This shell roofs a 25 g folding quadcopter and carries its arms. 200,000 a year, metallic grey. Origin: body centre at table height; camera toward -x.

- Lower shell: seam z 12.8; supports pivot ends at z 10. Thread-forming 1.4 mm screws come from below at (±16, ±16).
- Arms on those axes: eye 7.6 across, bore 4.4, z 10.8 to 17.4; beam 5 wide, top z 16.8. The arm at (16, 16) swings 45° to 155°, the others likewise by quarter turns. Each clicks at both ends, near 10 N·mm, on the eye's track: z 11.5 to 12.3, radius 3.98, crests 4.2.
- Flight board: top z 13.3; 1.2 mm screws at ±(8.3, -10.9), 1.3 mm holes at ±(8.3, 10.9).
- Wi-Fi board: top z 17; 1.5 mm holes at ±(7, 5).
- Camera: holder 4.6 square, centred z 13.3.
- Charging socket: 4.25 wide, top z 16.7, facing +y.
- Two 0.5 mm leads per arm.
- Landing: 10 N upward, 14.7 from a pivot.

The shell has to be bearing, spring and cover at once. I choose injection-moulded ABS with walls of about 0.9 mm, sprayed outside. It parts at the seam, and every side opening runs down to it, so the core forms them without slides.

Four hollow posts, 4.3 mm across, leave the eyes 0.05 mm a side and take the screws. An R0.5 root spreads the landing's bending. The edges of each boss's opening stop the beam.

Beside each post hangs a finger 6.1 mm long, about 5 N/mm. The crests lift it 0.33 mm, or 1.65 N; with 45° flanks and friction the click rises from about 6 to 13 N·mm. It thickens from 0.9 mm at the tip to 1.17 at the root, so the bending spreads along it. A fork with a 1.2 mm slot holds each pair of leads.

Bosses, posts and pins hang from the roof to carry both boards. Two cheeks key the camera. The window fits closely round the socket, so the shell takes a tug at the plug.

The model, in build123d:

```python
"""Upper shell."""

import functools
import math
from build123d import *

PIVOT = 16  # each arm pivot from the centre, in x and in y
OPEN = 45
FOLDED = 155
CORNERS = (0, 90, 180, 270)  # rear right, front right, front left, rear left
SEAM = 12.8  # height at which the two shells meet
WALL = 0.9  # both shells
DRAFT = 1
CORE_DRAFT = 0.6
APEX = (0, 0, 23.2)
VALLEY = (8.1, 0, 21.2)
RIDGE = (8.5, 8.5, 21.5)
SHOULDER = (11.3, 6.6, 20.7)
RIDGE_END = (12.2, 12.2, 19.2)
FLANK_FOOT = (11.8, 0, 17)
FLANK_END = (15.2, 8.1, 17)
LEDGE_MID, LEDGE_TIP = (13.4, 0, 16.2), (15, 7.5, 16.2)  # the chevron under each flank
LEDGE_DRAFT = 20
BROW_MID, BROW_TIP, BROW_DRAFT = (13.9, 0, 16.2), (15.3, 8, 16.2), 12  # the same at the front
BAND_MID, BAND_END, BAND_TOP = (14.2, 0), (15.8, 7.4), 14.7  # outline at the seam
TAIL_APEX, TAIL_TIP, TAIL_TOP = (10.3, 0), (13.8, 8.4), 19  # the triangular plate at the rear
TAIL_DRAFT = 4
STEP_Y, STEP_TOP = 5.5, 15.9  # a step under each tip of that plate
HOOD_X, HOOD_W, HOOD_TOP = 14.2, 7, 17.5  # over the camera
ARCH_R, ARCH_X = 3.65, 15.3
PORT_Y, PORT_W, PORT_TOP = 14.5, 8.4, 17.7  # hood over the charging socket
PORT_NOTCH_W, PORT_NOTCH_Y = 3, 12.6
WINDOW_W = 4.4  # close round the socket, so that the shell takes a tug at the plug
EDGE_R = 0.25  # on rims, hoods and the plate at the rear
BOSS_R, RIM_R, RIM_TOP = 4.85, 4.2, 19.4
CAP_FLOOR, CAP_UNDER = 18.5, 17.6
CONE_R, CONE_TIP_R, CONE_TIP_H, CONE_TOP, CONE_SIDES = 4.1, 0.95, 0.15, 20.7, 8
FLANGE_R, FLANGE_TOP, FLANGE_BLEND = 6, 13.9, 0.4
BLEND_R, BLEND_FOOT, BLEND_TOP = 6.1, 18.3, 19.35  # where each point of the star runs up into its boss
POCKET_R = 3.95  # round the arm's eye
CAP_ROOT_R, NECK_ROOT_R, FINGER_ROOT_R = WALL / 2, 0.3, 0.35  # where skirt, neck and detent finger meet the cap
POST_D, POST_END, POST_ROOT_R = 4.3, 10, 0.5
NECK_W, NECK_L = 4.4, 5.9  # room for the detent finger, toward the body
GUIDE_T, GUIDE_W, GUIDE_SLOT = WALL, 3.4, 1.2  # a wall shuts that room, and a fork under it holds the motor's leads down
FINGER_ROOT = [(5, 0.78), (4.3, 1.48), (3.83, 1.2)]
FINGER_WAIST, FINGER_WAIST_Z = [(4.81, 0.5), (4.36, 1.35), (3.85, 0.5)], 15.5
FINGER_TIP = [(4.78, 0.3), (4.36, 0.68), (3.88, 0.2)]
PIVOT_SCREW, BOARD_SCREW = (1.4, 5, 2.7, 1.15), (1.2, 4, 2.3, 1)
PILOT = 0.8
TRAY_UNDER = 9.8
TRAY_FLOOR = TRAY_UNDER + WALL
LEAD_GAP_TOP = 11.4
TRACK_UNDER = 11.5
TRACK_TOP = 12.3
BEAM_W = 5
BOARD_T = 0.8
BOARD_Z = 12.5
BOARD_TOP = BOARD_Z + BOARD_T
MOUNT, MOUNT_D = (8.3, 10.9), 2.9  # beside the cell: two screws on one diagonal, two pins on the other
SCREWS_AT = [(-side * MOUNT[0], side * MOUNT[1]) for side in (1, -1)]
PINS_AT = [(side * MOUNT[0], side * MOUNT[1]) for side in (1, -1)]
PIN_D, PIN_POST_D, PIN_OUT = 1.2, 2, 1.2
QUARTERS = ((1, 1), (-1, 1), (-1, -1), (1, -1))  # in the order of CORNERS
LENS_Z, LENS_X, LENS_D = 13.3, 15.7, 5.3
LENS_NECK_D, HOLDER_W, HOLDER_L = 4, 4.6, 2.5
WIFI_T = 0.6
HEADER_H = 1
HEADER_SOCKET_H = 2
WIFI_UNDER = BOARD_TOP + HEADER_SOCKET_H + HEADER_H + 0.1
WIFI_TOP = WIFI_UNDER + WIFI_T
WIFI_POSTS = [(sx * 7, sy * 5) for sx, sy in QUARTERS]  # every second one has a pin
UP = (Align.CENTER, Align.CENTER, Align.MIN)
DOWN = (Align.CENTER, Align.CENTER, Align.MAX)
PIVOTS = [Rot(0, 0, a) * Pos(PIVOT, PIVOT) for a in CORNERS]
DETENT = 225  # from the rear right pivot toward the middle of the body
INWARD = [pivot * Rot(0, 0, DETENT) for pivot in PIVOTS]


def lean(height, draft=DRAFT):
    return height * math.tan(math.radians(draft))


def polar(radius, angle):
    return Vector(radius, 0).rotate(Axis.Z, angle)


def level(z):
    return Plane.XY.offset(z)


def facet(a, b, c):
    """The plane through three corners, facing up."""
    normal = (Vector(b) - Vector(a)).cross(Vector(c) - Vector(a))
    return Plane(a, z_dir=normal if normal.Z > 0 else -normal)


def side_wall(a, b, z, draft=DRAFT):
    """The drafted plane through a and b at height z, facing to the right of the way from a to b."""
    out = Vector(b[1] - a[1], a[0] - b[0]).normalized()
    return Plane((a[0], a[1], z), z_dir=out + Vector(0, 0, lean(1, draft)))


def faceted(planes, inset=0):
    """One side of the body, from the seam up to the planes; with an inset, the room under them."""
    with BuildPart() as side:
        with BuildSketch(level(SEAM - inset)):
            Polygon((0, 0), (2 * PIVOT, 0), (PIVOT, PIVOT), align=None)
        extrude(amount=APEX[2])
        for plane in planes:
            split(bisect_by=plane.offset(-inset), keep=Keep.BOTTOM)
        mirror(about=Plane.XZ)
    return side.part


def arm_sweep():
    """What the arm's beam passes over, about its pivot; the two straight sides are its stops."""
    half, swing, reach = BEAM_W / 2 + 0.02, FOLDED - OPEN, 2 * BOSS_R
    with BuildSketch() as sweep_area:
        Polygon(polar(-half / math.sin(math.radians(swing / 2)), OPEN + swing / 2), polar(half, OPEN - 90) + polar(reach, OPEN),
                polar(1.5 * reach, OPEN + swing / 2), polar(half, FOLDED + 90) + polar(reach, FOLDED), align=None)
    return sweep_area.sketch


def turned(profile, at=(0, 0)):
    """A body of revolution about a vertical axis, from (radius, height) corners."""
    with BuildPart() as body:
        with BuildSketch(Plane.XZ):
            Polygon(*profile, align=None)
        revolve(axis=Axis.Z)
    return Pos(*at) * body.part


def pilot_hole(d, depth):
    r = PILOT * d / 2 + lean(1.5 * d, CORE_DRAFT)
    return turned([(0, 0), (d / 2 + 0.05, 0), (r, 0.25), (r - lean(depth, CORE_DRAFT), depth), (0, depth)])


def lens_seat():
    """Room for the lens head and its neck, open toward the seam."""
    with BuildPart() as seat:
        for x, length, d in ((-LENS_X - 1, LENS_X + 1 - BAND_MID[0], LENS_D + 0.2), (-LENS_X, LENS_X - BAND_MID[0] + 2 * WALL, LENS_NECK_D + 0.1)):
            with BuildSketch(Plane.YZ.offset(x)):
                with Locations((0, LENS_Z)):
                    Circle(d / 2)
                    Rectangle(d, d, align=(Align.CENTER, Align.MAX))
            extrude(amount=length)
    return seat.part


STAR = [facet(APEX, VALLEY, RIDGE), facet(RIDGE, SHOULDER, RIDGE_END), facet(VALLEY, SHOULDER, FLANK_FOOT),
        side_wall(FLANK_FOOT, FLANK_END, FLANK_FOOT[2]), side_wall(FLANK_END, (FLANK_END[0], PIVOT), FLANK_END[2], 4)]
BAND = [side_wall(BAND_MID, BAND_END, SEAM), side_wall(BAND_END, (BAND_END[0], PIVOT), SEAM)]
LEDGE = [level(LEDGE_MID[2]), side_wall(LEDGE_MID, LEDGE_TIP, LEDGE_MID[2], LEDGE_DRAFT), *BAND]
BROW = [level(BROW_MID[2]), side_wall(BROW_MID, BROW_TIP, BROW_MID[2], BROW_DRAFT), *BAND]
STEP = [level(STEP_TOP), side_wall((0, STEP_Y), (PIVOT, STEP_Y), STEP_TOP), *BAND]
TAIL = [level(TAIL_TOP), side_wall((TAIL_TIP[0], 0), TAIL_TIP, TAIL_TOP, TAIL_DRAFT), side_wall(TAIL_TIP, (0, TAIL_TIP[1]), TAIL_TOP, 20), *BAND]


def pivot_boss():
    """Boss with its rim, flange and faceted cone, still solid."""
    with BuildPart() as boss:
        with BuildSketch(Plane.XZ) as profile:
            Polygon((0, SEAM), (FLANGE_R, SEAM), (FLANGE_R - lean(FLANGE_TOP - SEAM), FLANGE_TOP), (BOSS_R + lean(RIM_TOP - FLANGE_TOP, CORE_DRAFT), FLANGE_TOP),
                    (BOSS_R, RIM_TOP), (RIM_R, RIM_TOP), (RIM_R - 0.05, CAP_FLOOR), (0, CAP_FLOOR), align=None)
            fillet(profile.vertices().group_by(Axis.Y)[1].sort_by(Axis.X)[0], FLANGE_BLEND)
        revolve(axis=Axis.Z)
        fillet(boss.edges().group_by(Axis.Z)[-1] + boss.edges().filter_by_position(Axis.Z, FLANGE_TOP - 0.01, FLANGE_TOP + 0.01).filter_by(GeomType.CIRCLE).sort_by(SortBy.RADIUS)[-1:], EDGE_R)
        with BuildSketch(level(CAP_FLOOR)):
            RegularPolygon(CONE_R, CONE_SIDES)
        with BuildSketch(level(CONE_TOP - CONE_TIP_H)):
            RegularPolygon(CONE_TIP_R + 0.05, CONE_SIDES, major_radius=False)
        loft(ruled=True)
        with Locations((0, 0, CONE_TOP)):
            Cylinder(CONE_TIP_R, CONE_TIP_H, align=DOWN)
    return boss.part


def boss_blend():
    """A hollow curve round the rear right boss, between the flanks of the star's point."""
    with BuildPart() as blend:
        with BuildSketch(Plane.XZ.shift_origin((PIVOT, 0, 0))):
            with BuildLine():
                RadiusArc((BOSS_R - 0.3, BLEND_TOP - 0.1), (BLEND_R, BLEND_FOOT), -4)
                Polyline((BLEND_R, BLEND_FOOT), (BLEND_R, CAP_UNDER), (BOSS_R - 0.3, CAP_UNDER), (BOSS_R - 0.3, BLEND_TOP - 0.1))
            make_face()
        revolve(axis=Axis((PIVOT, 0, 0), (0, 0, 1)))
    with BuildPart() as flanks:
        with PolarLocations(0, 2, 0, 180):
            add(faceted([STAR[0], *STAR[2:]]))
        add(Pos(0, PIVOT) * blend.part, mode=Mode.INTERSECT)
    return flanks.part


def soft_top(block):
    """The block, with the edges of its top rounded."""
    with BuildPart() as body:
        add(block)
        fillet(body.edges().group_by(Axis.Z)[-1], EDGE_R)
    return body.part


def under_cap(outline, radius):
    """A room with that outline, from below the seam up to a boss's cap, which it meets with that radius."""
    with BuildPart() as room:
        with BuildSketch(level(SEAM - WALL)):
            add(outline)
        extrude(amount=CAP_UNDER - SEAM + WALL)
        draft(room.faces().filter_by(Plane.XY, reverse=True), level(SEAM - WALL), CORE_DRAFT)
        fillet(room.edges().group_by(Axis.Z)[-1], radius)
    return room.part


def pivot_room():
    """Pocket for the eye, opening for the arm, and the neck that leads into the body."""
    with BuildSketch() as pocket:
        Circle(POCKET_R + lean(CAP_UNDER - SEAM + WALL, CORE_DRAFT))
    with BuildSketch() as neck:
        Rectangle(NECK_L, NECK_W, rotation=DETENT, align=(Align.MIN, Align.CENTER))
    with BuildPart() as room:
        add(under_cap(pocket.sketch, CAP_ROOT_R))
        add(under_cap(arm_sweep(), CAP_ROOT_R))
        add(under_cap(neck.sketch, NECK_ROOT_R))
    return room.part


def detent_finger():
    """A tapered leaf spring that hangs beside the eye."""
    with BuildPart() as finger:
        for z, half in ((CAP_UNDER, FINGER_ROOT), (FINGER_WAIST_Z, FINGER_WAIST), (TRACK_TOP, FINGER_TIP)):
            with BuildSketch(level(z)):
                Polygon(*[(u, -t) for u, t in half], *half[::-1], align=None)
        loft(ruled=True)
        extrude(finger.faces().sort_by(Axis.Z)[0], amount=TRACK_TOP - TRACK_UNDER, taper=CORE_DRAFT)
        with Locations((FINGER_ROOT[1][0], 0, CAP_UNDER)):  # a patch of the cap, into which its root is rounded
            Box(NECK_W, NECK_W + WALL, FINGER_ROOT_R, align=UP)
        fillet(finger.faces().filter_by(Plane.XY).sort_by(Axis.Z)[1].inner_wires()[0].edges(), FINGER_ROOT_R)
    return finger.part


def lead_fork():
    """The motor's two leads are laid into its slot, which the lower shell then closes."""
    end, half = TRAY_FLOOR + 0.1, GUIDE_SLOT / 2
    with BuildPart() as fork:
        with BuildSketch(level(SEAM)):
            with Locations((NECK_L, 0)):
                Rectangle(GUIDE_T, GUIDE_W, align=(Align.MIN, Align.CENTER))
        extrude(amount=end - SEAM, taper=CORE_DRAFT)
        with BuildSketch(Plane.YZ):
            Polygon((-half - 0.15, end), (half + 0.15, end), (half, LEAD_GAP_TOP), (-half, LEAD_GAP_TOP), align=None)
        extrude(amount=2 * NECK_L, mode=Mode.SUBTRACT)
    return fork.part


def camera_pocket():
    """Two cheeks key the camera's square holder, and its top is glued to their shoulders."""
    half, top, mouth = HOLDER_W / 2, LENS_Z + HOLDER_W / 2, BOARD_TOP + 0.2
    with BuildPart() as pocket:
        with BuildSketch(Plane.YZ.offset(-BAND_MID[0])):
            Polygon((half + 0.3, mouth), (half + WALL, mouth), (half + WALL + 0.1, VALLEY[2]), (half - WALL + 0.1, VALLEY[2]), (half - WALL + 0.2, top), (half + 0.01, top),
                    (half + 0.03, mouth + 0.3), align=None)
        extrude(amount=WALL + HOLDER_L - 0.1)
        mirror(about=Plane.XZ)
    return pocket.part


@functools.cache
def upper_skin():
    with BuildPart() as skin:
        with PolarLocations(0, 4):
            add(faceted(STAR))
            add(faceted([level(BAND_TOP), *BAND]))
        with PolarLocations(0, 2, 90):
            add(faceted(LEDGE))
        add(faceted(BROW), rotation=(0, 0, 180))
        # Rear: triangular plate and the steps under it
        add(soft_top(faceted([*TAIL, side_wall(TAIL_TIP, TAIL_APEX, TAIL_TOP, 20)])))
        add(faceted(STEP))
        # Front: hood and arch over the lens
        with BuildSketch(level(SEAM)):
            Rectangle(HOOD_X, HOOD_W, align=(Align.MAX, Align.CENTER))
        add(soft_top(extrude(amount=HOOD_TOP - SEAM, taper=DRAFT, mode=Mode.PRIVATE)))
        with BuildSketch(Plane.YZ.offset(-ARCH_X)):
            with Locations((0, LENS_Z)):
                Circle(ARCH_R)
                Rectangle(2 * ARCH_R, ARCH_R, align=(Align.CENTER, Align.MAX))
            with Locations((0, SEAM)):
                Rectangle(3 * ARCH_R, ARCH_R, align=(Align.CENTER, Align.MAX), mode=Mode.SUBTRACT)
        extrude(amount=ARCH_X - HOOD_X + WALL)
        # Right: hood over the charging socket
        with BuildSketch(level(SEAM)):
            Rectangle(PORT_W, PORT_Y, align=(Align.CENTER, Align.MIN))
        add(soft_top(extrude(amount=PORT_TOP - SEAM, taper=DRAFT, mode=Mode.PRIVATE)))
        with PolarLocations(0, 4):
            add(boss_blend())
        with Locations(*PIVOTS):
            Cylinder(RIM_R + 0.3, APEX[2], align=UP, mode=Mode.SUBTRACT)
            add(pivot_boss())
    return skin.part


@functools.cache
def upper_room():
    """All that the core of the mould takes out of the upper shell."""
    corner = 2 * PIVOT - (BOSS_R + 0.55) * math.sqrt(2)
    short = side_wall((corner, 0), (0, corner), CAP_UNDER).offset(WALL)
    with BuildPart() as room:
        with PolarLocations(0, 4):
            add(faceted([*STAR, short], WALL))
        with PolarLocations(0, 3, 90, 270):
            add(faceted([*LEDGE, short], WALL))
        add(faceted([level(TAIL_TOP - 0.5), *TAIL[1:], short], WALL))
        add(faceted([*STEP, short], WALL))
        with Locations((-BAND_MID[0] + WALL, 0, SEAM - WALL)):  # flat bulkhead behind the lens
            Box(WALL, HOOD_W, HOOD_TOP, align=(Align.MAX, Align.CENTER, Align.MIN), mode=Mode.SUBTRACT)
        with BuildSketch(level(SEAM - WALL)):
            Rectangle(BAND_MID[0] - WALL + 0.02, HOOD_W - 2 * WALL, align=(Align.MAX, Align.CENTER))
        extrude(amount=HOOD_TOP - SEAM, taper=CORE_DRAFT)
        with BuildSketch(level(SEAM - WALL)):
            Rectangle(WINDOW_W + 2 * lean(PORT_TOP - SEAM, CORE_DRAFT), PIVOT, align=(Align.CENTER, Align.MIN))
        extrude(amount=PORT_TOP - SEAM, taper=CORE_DRAFT)
        add(lens_seat())
        with BuildSketch(level(SEAM - WALL)):  # the walls behind the detent fingers
            with Locations(*INWARD):
                Rectangle(NECK_L + GUIDE_T, NECK_W + 2 * GUIDE_T, align=(Align.MIN, Align.CENTER))
        extrude(amount=RIDGE[2] - SEAM, taper=-CORE_DRAFT, mode=Mode.SUBTRACT)
        with Locations(*PIVOTS):
            add(pivot_room())
    return room.part


@functools.cache
def make_upper_shell():
    with BuildPart() as shell:
        add(upper_skin())
        add(upper_room(), mode=Mode.SUBTRACT)
        with Locations((0, PORT_NOTCH_Y, SEAM)):
            Box(PORT_NOTCH_W, PIVOT, PORT_TOP, align=(Align.CENTER, Align.MIN, Align.MIN), mode=Mode.SUBTRACT)
        # Pivot posts, detent fingers and forks for the leads
        with BuildSketch(level(CAP_UNDER)):
            with Locations(*PIVOTS):
                Circle(POST_D / 2)
        extrude(amount=POST_END - CAP_UNDER, taper=CORE_DRAFT)
        chamfer(shell.edges().group_by(Axis.Z)[0], 0.2)
        fillet(shell.edges().filter_by(GeomType.CIRCLE).filter_by(lambda e: abs(e.radius - POST_D / 2) < 0.01 and abs(e.center().Z - CAP_UNDER) < 0.01), POST_ROOT_R)
        with Locations(*INWARD):
            add(detent_finger())
            add(lead_fork())
        # Bosses, posts and pins for both boards, and the camera's pocket
        with BuildPart(mode=Mode.PRIVATE) as hanging:
            for places, d, end in ((SCREWS_AT, MOUNT_D, BOARD_TOP), (PINS_AT, PIN_POST_D, BOARD_TOP), (WIFI_POSTS, PIN_POST_D, WIFI_TOP)):
                with BuildSketch(level(APEX[2])):
                    with Locations(*places):
                        Circle(d / 2 + 0.03)
                extrude(amount=end - APEX[2], taper=CORE_DRAFT)
            add(camera_pocket())
        add(hanging.part & upper_room())
        with Locations(*[(*place, BOARD_TOP) for place in PINS_AT], *[(*place, WIFI_TOP) for place in WIFI_POSTS[::2]]):
            add(turned([(0, 0), (PIN_D / 2, 0), (PIN_D / 2 - 0.02, -BOARD_T), (PIN_D / 2 - 0.2, -BOARD_T - PIN_OUT), (0, -BOARD_T - PIN_OUT)]))
        with Locations(*[p * Pos(0, 0, POST_END) for p in PIVOTS]):
            add(pilot_hole(PIVOT_SCREW[0], CAP_UNDER - POST_END), mode=Mode.SUBTRACT)
        with Locations(*[(*place, BOARD_TOP) for place in SCREWS_AT]):
            add(pilot_hole(BOARD_SCREW[0], BOARD_SCREW[1] + 1), mode=Mode.SUBTRACT)
    return shell.part


result = make_upper_shell()
```
